A small gearmotor has several planetary stages in a row. This piece links two of them: three planets behind drive it, and it drives the three planets in front.

Datum: its axis, at the rear face of its own plate.

- Planets behind: bores of 3.3 mm, 2.6 mm wide, on a 6 mm radius at 120°. They begin 0.1 mm behind the datum.
- Planets in front: 16 teeth, module 0.5, 20° pressure angle, profile shift −0.35, on the same radius. They occupy 1.3 to 3.9 mm ahead of the datum.
- The next piece in front begins 4.0 mm ahead.
- The ring gears around it are 19.2 mm across their tooth tips.
- Ratio 6:1 with a ring of 40 teeth.
- Torque up to 0.06 N m at stall; up to about 1,200 rpm; greased.
- Each robot needs three, so 60,000 a year.

A ratio of 6 with a 40-tooth ring asks for a sun of 8 teeth. So few teeth would be undercut and weak at the root, so I shift the profile by +0.35. That matches the planets' −0.35 and keeps the 6 mm centres.

At 0.06 N m each of three teeth carries 60/(3 × 2) = 10 N. Taken at the tip, on a root 0.74 mm thick and 2.6 mm wide, that is about 41 MPa. Acetal bears this at stall, and it runs well on greased gears.

Sun, plate and pegs are one moulding, so nothing has to be pressed together or can slip. The plate is 17 mm across, clear of the ring's teeth, and 1.1 mm thick, which leaves 0.2 mm to the planets in front. The sun ends at 3.9 mm, just short of the next piece. Three 3.2 mm pegs carry the planets behind. The mould parts in the plate.

The model, in CadQuery:

```python
"""Sun carrier."""

import math
import cadquery as cq

MODULE = 0.5
SUN_TEETH = 8
PLANET_TEETH = 16
SUN_SHIFT = 0.35
PLANET_ORBIT = MODULE * (SUN_TEETH + PLANET_TEETH) / 2
PLANET_ANGLES = (0, 120, 240)
STAGE = 4
PLANET_FACE = 2.6
CARRIER_PLATE = 1.1
CARRIER_D = 17
PEG_D = 3.2


def toward(start, length, angle):
    return (start[0] + length * math.cos(math.radians(angle)), start[1] + length * math.sin(math.radians(angle)))


def toothed(module, teeth, shift=0.0, addendum=0.85, dedendum=1.25, backlash=0.1):
    """A 20 degree involute wheel with a tooth on +X; each flank is the arc through three points of the involute."""
    pressure = math.radians(20)
    base, tip, root = module * teeth / 2 * math.cos(pressure), module * (teeth / 2 + shift + addendum), module * (teeth / 2 + shift - dedendum)
    start, involute = max(base, root), lambda a: math.tan(a) - a
    half = lambda r: math.degrees((math.pi / 2 + 2 * shift * math.tan(pressure) - backlash) / teeth + involute(pressure) - involute(math.acos(min(1, base / r))))
    point = lambda r, a: toward((0, 0), r, a)
    middle, pitch = (start + tip) / 2, 360 / teeth

    wheel = cq.Workplane("XY").moveTo(*point(root, -half(start)))
    for k in range(teeth):
        a = k * pitch
        if root < start:
            wheel = wheel.lineTo(*point(start, a - half(start)))
        wheel = (
            wheel.threePointArc(point(middle, a - half(middle)), point(tip, a - half(tip)))
            .lineTo(*point(tip, a + half(tip)))
            .threePointArc(point(middle, a + half(middle)), point(start, a + half(start)))
        )
        if root < start:
            wheel = wheel.lineTo(*point(root, a + half(start)))
        wheel = wheel.lineTo(*point(root, a + pitch - half(start)))
    return wheel.close()


def sun():
    return toothed(MODULE, SUN_TEETH, SUN_SHIFT, addendum=0.8, dedendum=1.15)


def planet_pegs():
    return (
        cq.Workplane("XY")
        .pushPoints([toward((0, 0), PLANET_ORBIT, angle) for angle in PLANET_ANGLES])
        .circle(PEG_D / 2)
        .extrude(-PLANET_FACE)
    )


def make_sun_carrier():
    """Carries three planets behind, and the next stage's sun in front."""
    return (
        cq.Workplane("XY")
        .circle(CARRIER_D / 2)
        .extrude(CARRIER_PLATE)
        .union(sun().extrude(STAGE - 0.1))
        .union(planet_pegs())
        .faces("<Z")
        .edges()
        .chamfer(0.3)
    )


result = make_sun_carrier()
```
